- Job: a fixed fin at the right wing tip that keeps a rudderless flying wing on its heading.
- Datum: x aft from a point 3 mm ahead of the aircraft's nose, y right from the centreline, z up from the chord plane.
- It meets the wing tip at y 376 mm, where the chord runs from x 208 to 361 mm and the trailing edge is 3 mm thick.
- Only the tip ahead of x 322 mm is fixed. Behind that is the elevon, which ends 2 mm short of the fin and must swing free.
- The tip has a round-ended socket for it, 70.2 x 6.2 mm and 5.2 mm deep, centred at x 265, z 2 mm.
- Nothing may pass y 475 mm or x 450 mm.
- Side load: about 2 N at mid-height, at 70 km/h in a full skid.
- It touches grass on bad landings.
- Quantity: 5,000 a year.

The fin needs area behind the balance point, little mass and some give when it hits the ground. Solid EPP foam, moulded in one piece, suits all three.

It rises 71 mm above the chord plane and leans out 16 degrees. The foot starts as the wing tip's own section and turns up in a curve, so there is no sharp corner where a 2 N side load would start a tear. Above the curve the plate is up to 8 mm thick, thinning toward the top. Its chord falls from about 133 mm to 89 near the top, and the rear edge rakes aft.

The rear edge stays 3 mm thick all the way up, to match the wing and to let the foam beads fill it. A tenon 70 x 6 mm and 5 long sets position and angle in the socket while the glue cures. Glue goes on ahead of x 322 mm only; behind that it could lock the elevon.

The model, in CadQuery:

```python
"""Right winglet."""

import math
import cadquery as cq

ROOT_Y, TIP_Y = 66, 376
ROOT_NOSE, TIP_NOSE = 16, 208  # leading edge
ROOT_TAIL, TIP_TAIL = 255, 361  # trailing edge
TAIL_T = 3
TOP_SLOPE, TOP_ROUND = 0.105, 0.66  # the section is a wedge, rounded off over this share of its chord
UNDER_SLOPE, UNDER_ROUND = 0.046, 0.36
FIN_Y, FIN_RISE = 388, 74  # where its chord line meets the wing's, and at what angle
FIN_T = (4.5, 3.5)  # inboard and outboard of its chord line
FIN_RAKE = 0.18  # of its trailing edge
FIN_ROWS = [(20, 232, 1), (30, 243, 0.95), (40, 254, 0.9), (50, 265, 0.85), (60, 276, 0.8), (67, 284, 0.75), (71, 290, 0.68), (73, 296, 0.55),
            (74, 303, 0.35)]  # up the fin, nose, share of FIN_T
TENON_AT, TENON_SIZE, TENON_L = (265, 2), (70, 6), 5  # locates the winglet


def along(y, root, tip):
    return root + (tip - root) * (y - ROOT_Y) / (TIP_Y - ROOT_Y)


def nose_x(y):
    return along(y, ROOT_NOSE, TIP_NOSE)


def tail_x(y):
    return along(y, ROOT_TAIL, TIP_TAIL)


def surface(x, nose, tail, slope, share):
    """Height of one side of the wing section above its chord line."""
    u = min(max(x - nose, 0) / (share * (tail - nose)), 1)
    return (TAIL_T / 2 + slope * (tail - x)) * math.sqrt(u * (2 - u))


def top_z(x, y):
    return surface(x, nose_x(y), tail_x(y), TOP_SLOPE, TOP_ROUND)


def under_z(x, y):
    return -surface(x, nose_x(y), tail_x(y), UNDER_SLOPE, UNDER_ROUND)


def foil(top, under, steps):
    """A section through points from the nose back, with a blunt tail."""
    curve = cq.Edge.makeSpline([*top[::-1], *under[1:]], parameters=[-s for s in steps[::-1]] + steps[1:])
    return cq.Wire.assembleEdges([curve, cq.Edge.makeLine(under[-1], top[-1])])


def fin_skin():
    """The wing's tip section turns up, on parabolas, into a leaning plate."""
    rise = math.radians(FIN_RISE)
    fin = cq.Plane(origin=(0, FIN_Y, 0), xDir=(1, 0, 0), normal=(0, -math.sin(rise), math.cos(rise)))
    shares = [k * k / 144 for k in range(13)]

    def plate(up, front, share):
        back = TIP_TAIL + FIN_RAKE * up
        sides = [[surface(s, 0, 1, 0, 0.12) * (1 + (2 * t / TAIL_T - 1) * min(1, 2 * (1 - s))) for s in shares] for t in FIN_T]
        return [[fin.toWorldCoords((front + s * (back - front), up, way * max(t * share, min(t, TAIL_T / 2) * (s > 0.5)))) for s, t in zip(shares, side)]
                for way, side in zip((1, -1), sides)]

    def turned(start, end, f):
        corner = cq.Vector(start.x, end.y - (end.z - start.z) / math.tan(rise), start.z)
        return start * (1 - f) ** 2 + corner * (2 * f * (1 - f)) + end * f ** 2

    tip = [[cq.Vector(x := TIP_NOSE + s * (TIP_TAIL - TIP_NOSE), TIP_Y, height(x, TIP_Y)) for s in shares] for height in (top_z, under_z)]
    foot = [[[turned(a, b, f) for a, b in zip(*ends)] for ends in zip(tip, plate(*FIN_ROWS[0]))] for f in (0, 0.25, 0.5, 0.75)]
    return cq.Solid.makeLoft([foil(top, under, [math.sqrt(s) for s in shares]) for top, under in foot + [plate(*row) for row in FIN_ROWS]])


tenon = (
    cq.Workplane("XZ", origin=(0, TIP_Y, 0))
    .center(*TENON_AT)
    .slot2D(*TENON_SIZE)
    .extrude(TENON_L, taper=1)
)
winglet = cq.Workplane(obj=fin_skin()).union(tenon)

result = winglet
```
